Mounting plate between a truck's deck and its steered drive unit. The drive must come out downward as one piece and go back, or into another truck, without realignment.

Datum: steering axis; x to the right, y to the rear.

- Above: deck with M12 threads at x ±85 and ±165, y ±112, and 10 mm dowels at x ±125, y 112. The two pieces may scatter by 0.14 mm.
- Above, through deck openings: traction motor on the axis, pilot 95, four M8 on a 130 circle; steering reducer at x -143, pilot 60, four M6 on a 96 circle.
- Below: slewing bearing 210 outside, twelve M8 on a 187 circle; its inner ring and a gear turn.
- An M8 x 1 switch looks down at the gear, at x 111.
- Load: 4.8 kN upward, 2.6 kN sideways at the floor, 313 mm below the bearing.

Everything that must run true hangs on this plate, so its bores and bearing seat are machined in one set-up. The blank is laser-cut S355, 370 x 260 x 15 mm, zinc plated.

The motor's bore is 95.05 and the reducer's 60.05. Underneath, a seat of 210.05, 3 mm deep, centres the bearing's outer ring; with the reducer's bore it fixes the gears' centre distance of 143 mm. A relief of 152 mm, 4.5 deep, keeps the turning inner ring off the plate. At the seat 12 mm of steel remain for the M8 threads.

The sideways force tilts the bearing with 2.6 kN x 0.313 m = 0.8 kN m, which eight M12 screws take into the deck.

For exchange, the left dowel fits a 10.05 hole and locates the plate. The right one has a slot of 10.05 x 12.05 and only sets the angle; its 1 mm each way covers the 0.14 of scatter.

CAD program (OpenSCAD, mm):

```openscad
// Drive plate.

$fn = 192;

PLATE = [370, 260];
PLATE_R = 10;
PLATE_T = 15;
PLATE_SCREWS = [for (x = [-165, -85, 85, 165], y = [-112, 112]) [x, y]];
PLATE_DOWELS = [[-125, 112], [125, 112]];  // pressed into the deck; the left one locates the plate
DOWEL_D = 10;
DOWEL_PLAY = 0.05;
DOWEL_SLOT = 2;  // the right one only clocks it, in a slot that lets it stand 1 off each way
SLEW = [90, 210, 25];
SLEW_PCD = [112, 187];
SLEW_SINK = 3;
SLEW_RELIEF = [152, 4.5];
MODULE = 2;
RING_TEETH = 123;
PINION_TEETH = 20;
PINION_X = -MODULE * (RING_TEETH + PINION_TEETH) / 2;
ZERO_R = 111;
MOTOR_PILOT = 95;
MOTOR_PCD = 130;
REDUCER_PILOT = 60;
REDUCER_PCD = 96;
CLEAR_M12 = 13.5;
eps = 0.01;

SLEW_ANGLES = [15:30:345];
CORNER_ANGLES = [45:90:315];

function circle_of(d, angles) = [for (a = angles) d / 2 * [cos(a), sin(a)]];

function reducer_holes() = [for (p = circle_of(REDUCER_PCD, CORNER_ANGLES)) [PINION_X, 0] + p];

module holes(d, points) {
    for (p = points)
        translate(p) circle(d = d);
}

// Cylindrical cutter from the underside up to depth.
module bore(d, depth) {
    translate([0, 0, -eps]) cylinder(d = d, h = depth + eps);
}

module plate_profile() {
    difference() {
        offset(r = PLATE_R)
            square(PLATE - 2 * [PLATE_R, PLATE_R], center = true);
        holes(MOTOR_PILOT + 0.05, [[0, 0]]);
        holes(REDUCER_PILOT + 0.05, [[PINION_X, 0]]);
        holes(CLEAR_M12, PLATE_SCREWS);
        holes(DOWEL_D + DOWEL_PLAY, [PLATE_DOWELS[0]]);
        translate(PLATE_DOWELS[1])
            hull()
                holes(DOWEL_D + DOWEL_PLAY, [[-DOWEL_SLOT / 2, 0], [DOWEL_SLOT / 2, 0]]);
        holes(8, concat(circle_of(SLEW_PCD[1], SLEW_ANGLES), circle_of(MOTOR_PCD, CORNER_ANGLES), [[ZERO_R, 0]]));
        holes(6, reducer_holes());
    }
}

module drive_plate() {
    difference() {
        linear_extrude(height = PLATE_T) plate_profile();
        bore(SLEW[1] + 0.05, SLEW_SINK);
        bore(SLEW_RELIEF[0], SLEW_RELIEF[1]);
    }
}

drive_plate();
```
